- Long edge of a grooming table's top frame, used at front and rear; 6,000 a year.
- Datum: mid-length, on the part's centre line.
- Meets a 25 mm wide end tube at right angles at each corner; the outer corners are 1,250 mm apart.
- Inside it lie 30 mm high support tubes, then an 18 mm board and a 2 mm mat. Undersides and top surfaces should be flush.
- Two struts support it from inside, at x = ±420 mm.
- The front one carries fittings underneath, on M4 rivet nuts with 6 mm bodies: a tray at x = 145 and 375 on the centre line, and a hook rail at x = -604 and -236, 2.5 mm toward the outer face.
- Load: a 90 kg dog's front legs, 530 N, midway between struts.
- Splashes and disinfectant.

Support, board and mat add up to 30 + 18 + 2 = 50 mm, so a 50 mm high tube is flush at top and bottom. I use 25 x 50 x 1.5 mm in S235. Taken as resting on struts 840 mm apart, 530 N gives 111 N·m and about 40 MPa, so a thicker wall would only add mass.

Both ends are sawn at 45°. The mitres match the 25 mm end tubes and close the corners, with no open tube ends to plug or to catch hair.

Four 6 mm holes go through the bottom wall only, for the rivet nuts. The 1.5 mm wall is too thin for a useful M4 thread. I drill front and rear alike, so one part serves both places; at the rear the unused holes vent the tube. The holes are masked during powder coating so that the nuts still fit.

The model, in OpenSCAD:

```openscad
// Rim side. The holes take rivet nuts; at the rear they vent the rim.

$fn = 96;
eps = 0.01;

FRAME = [25, 50, 1.5, 3];
TUBE_W = FRAME[0];
TUBE_H = FRAME[1];
RIVET_D = 6;
TOP_L = 1250;
TOP_W = 650;
RIM_X = (TOP_L - TUBE_W) / 2;
RIM_Y = (TOP_W - TUBE_W) / 2;
TRAY_X = 260;
TRAY_W = 206;
TRAY_PLAY = 0.5;
RUNNER_X = TRAY_W / 2 + TRAY_PLAY;  // its inner edge from the tray's middle
RUNNER_SCREW = 11.5;  // its screws from that edge
TRAY_SCREWS = 2 * (RUNNER_X + RUNNER_SCREW);
HOOK_RAIL_X = -420;
HOOK_RAIL_Y = -315;
HOOK_RAIL_SCREWS = 368;

module rounded_rect(w, h, r) {
    offset(r = r)
        square([w - 2 * r, h - 2 * r], center = true);
}

// A length of rectangular tube along x.
module tube(section, length) {
    w = section[0];
    h = section[1];
    wall = section[2];
    r = section[3];
    rotate([90, 0, 90])
        linear_extrude(length, center = true)
            difference() {
                rounded_rect(w, h, r);
                rounded_rect(w - 2 * wall, h - 2 * wall, r - wall);
            }
}

// Cuts a tube at 45 degrees through -x and x, leaving its -y face the longer.
module mitred(x) {
    intersection() {
        children();
        linear_extrude(2 * TUBE_H, center = true)
            polygon([
                [-x - TUBE_W, -TUBE_W],
                [x + TUBE_W, -TUBE_W],
                [x - TUBE_W, TUBE_W],
                [-x + TUBE_W, TUBE_W]
            ]);
    }
}

// A pair of holes through the bottom wall, spaced along x.
module rivet_holes(spacing) {
    for (side = [-1, 1])
        translate([side * spacing / 2, 0, -TUBE_H / 2 - eps])
            cylinder(d = RIVET_D, h = 5 + eps);
}

difference() {
    // The mitres trim the tube to TOP_L.
    mitred(RIM_X)
        tube(FRAME, TOP_L + 2);

    translate([TRAY_X, 0, 0])
        rivet_holes(TRAY_SCREWS);

    translate([HOOK_RAIL_X, HOOK_RAIL_Y + RIM_Y, 0])
        rivet_holes(HOOK_RAIL_SCREWS);
}
```
